A bought camera has no pivots of its own; this piece gives it some, so that it can tilt in a quadcopter's canopy. Datum: the point where the pivot axis (x) crosses the lens axis (y, to the rear); z up, in mm.

- The lens holder is a cylinder 8.4 across, from y -1.9 to 1.9. A ring 9.2 across stands before it. Behind it are a base 9 x 9, to y 3.5, and then a circuit board.
- The camera must not turn about the lens axis, nor slide along it.
- The pivots turn in round seats 2.16 across, between x ±5.9 and ±7.2, which are closed round them with light pressure. Sideways play at most 0.2 each way.
- The camera, 1.5 g, sees 7.4 g in flight, and knocks.
- It is fitted without tools or glue, and a broken camera can be replaced.
- Annual quantity 5,000.

Fitting without tools or glue suggests a clip: a C of nylon that snaps round the lens holder from below. Its bore is 8.2 mm on the 8.4 mm cylinder, so it always grips, and its mouth of 7.5 mm must spring open to let the camera in or out. The wall is 1.3 mm. At 3.7 mm wide it fits between the front ring and the square base, which stop it from sliding.

A tongue, 4 mm wide, reaches back under the base's flat, to stop the camera from turning about its lens. It ends 0.2 mm short of the circuit board. The tight bore sits 0.1 mm lower on the holder than in the model. With its top modelled 0.05 mm below the flat, the tongue would have 0.15 mm of room, and a knock that overcomes the clip's grip could turn the camera by about 4° each way. So its top is at z -4.45, 0.05 mm above the flat in the model and 0.05 mm below it once fitted; that leaves such a knock 1.4° each way. The tongue is 1 mm thick, which keeps its underside just below the C's.

The trunnions are 2.2 mm across, 0.04 more than their seats, so friction holds the tilt. Thicker shoulders, 2.9 mm across, centre the camera. As moulded they end 0.15 mm short of the seats on each side; the holder spreads the C by about 0.1 mm a side, which leaves 0.05 mm at most, within the 0.2 allowed. The flight load is only 0.1 N. The mould parts through the trunnions' middle, so no slides are needed.

The model, in OpenSCAD:

```openscad
// Camera bracket. A C that snaps round the lens holder; its tongue lies under the holder's square base.

$fn = 96;

WALL = 0.9;
MOUNT_D = 8.4;
MOUNT_L = 3.8;
MOUNT_BASE = 9;
BRACKET_D = 10.8;
BRACKET_GRIP = 0.2;
BRACKET_MOUTH = 7.5;
BRACKET_TONGUE_W = 4;
BRACKET_TONGUE_L = 1.4;
BRACKET_DROP = BRACKET_GRIP / 2;  // the tight bore sits this much lower on the holder
TONGUE_TOP = BRACKET_DROP - MOUNT_BASE / 2 - 0.05;  // 0.05 below the base's flat, once fitted
TONGUE_T = WALL + BRACKET_DROP;
TRUNNION_D = 2.2;
TRUNNION_END = 7.2;
SADDLE_X = 5.9;

// Half an outline, followed by its mirror image.
function both_sides(corners) = concat(
    corners,
    [for (i = [len(corners) - 1 : -1 : 0]) [-corners[i][0], corners[i][1]]]
);

module clip_profile() {
    throat = sqrt(pow(MOUNT_D - BRACKET_GRIP, 2) - pow(BRACKET_MOUTH, 2)) / 2;
    difference() {
        circle(d = BRACKET_D);
        circle(d = MOUNT_D - BRACKET_GRIP);
        polygon(both_sides([
            [BRACKET_MOUTH / 2, 0],
            [BRACKET_MOUTH / 2, throat + 0.3],
            [BRACKET_D / 2, throat + 2.2],
            [BRACKET_D / 2, BRACKET_D]
        ]));
    }
}

module tongue() {
    back = MOUNT_L / 2 - 0.05;
    translate([-BRACKET_TONGUE_W / 2, -back, TONGUE_TOP - TONGUE_T])
        cube([BRACKET_TONGUE_W, back + MOUNT_L / 2 + BRACKET_TONGUE_L, TONGUE_T]);
}

module trunnion() {
    root = MOUNT_D / 2 + 0.3;
    translate([root, 0, 0])
        rotate([0, 90, 0]) {
            cylinder(r = TRUNNION_D / 2 + 0.35, h = SADDLE_X - 0.15 - root);
            cylinder(d = TRUNNION_D, h = TRUNNION_END - root);
        }
}

module bracket() {
    union() {
        rotate([90, 0, 0])
            linear_extrude(height = MOUNT_L - 0.1, center = true)
                clip_profile();
        tongue();
        trunnion();
        mirror([1, 0, 0]) trunnion();
    }
}

bracket();
```
